For a tie-rod air cylinder we want the barrel, 300 a year. Its finished bore is 101.6 mm. A piston with rubber cups and a plastic guide band strokes 165 mm in it, for years, on dried air with little oil.

The barrel is clamped between two end blocks whose faces are 200 mm apart. Each block has a spigot, 101.54 mm across and 4.5 mm long, with an O-ring of 1.5 mm cord that must enter without being cut. Four tie rods, 9.5 mm thick, run past on an 84.3 mm square round the same axis, and the barrel must not touch them.

Design it for 14 bar, as the full supply may drive a heavy load downward. The outside stands in weld spatter.

The tie rods set the limit outside. Their centres are 84.3 / 1.414 = 59.6 mm from the axis, so their near sides are at 54.8 mm. A 108 mm tube has a radius of 54 and passes with 0.8 mm to spare.

That leaves a wall of about 3.2 mm. At 14 bar it carries 1.4 x 101.6 / (2 x 3.2) = 22 MPa, which is little for S355. Cold-drawn tube needs no work outside but paint.

The bore decides the life. Rubber cups on nearly dry air want a hard, smooth face that doesn't rust. The tube is therefore honed to 101.64 mm and hard-chromed 0.02 mm thick, which brings it back to 101.6.

The ends are faced square to 200 mm, because they carry the clamping force. A 0.5 mm chamfer in each mouth leads the O-rings and piston cups in. Alone it isn't enough: it would meet the bore at 45 degrees in a sharp corner, which can cut them. That corner is therefore rounded to a 1 mm radius, and polished before the tube is chromed. The rounding ends 0.9 mm in, short of the O-ring's groove, which starts 1 mm from the block's face. There are no threads or ports, as the end blocks hold those.

CAD program (CadQuery, mm):

```python
"""Tube."""

import cadquery as cq

LEAD = 0.5  # lead-in chamfer in each mouth of the bore
MOUTH_R = 1  # rounds the corner between chamfer and bore, which is polished before plating so that it cuts no seal
CHROME = 0.02  # thickness of the hard chrome in the bore, which is drawn as honed, before plating
BORE, TUBE_OD, TUBE_L = 101.6, 108, 200
TUBE_BORE = BORE + 2 * CHROME

tube = (
    cq.Workplane("XY")
    .circle(TUBE_OD / 2)
    .circle(TUBE_BORE / 2)
    .extrude(TUBE_L)
    .edges(cq.selectors.RadiusNthSelector(0))
    .chamfer(LEAD)
    .edges(cq.selectors.RadiusNthSelector(0))
    .fillet(MOUTH_R)
)

result = tube
```
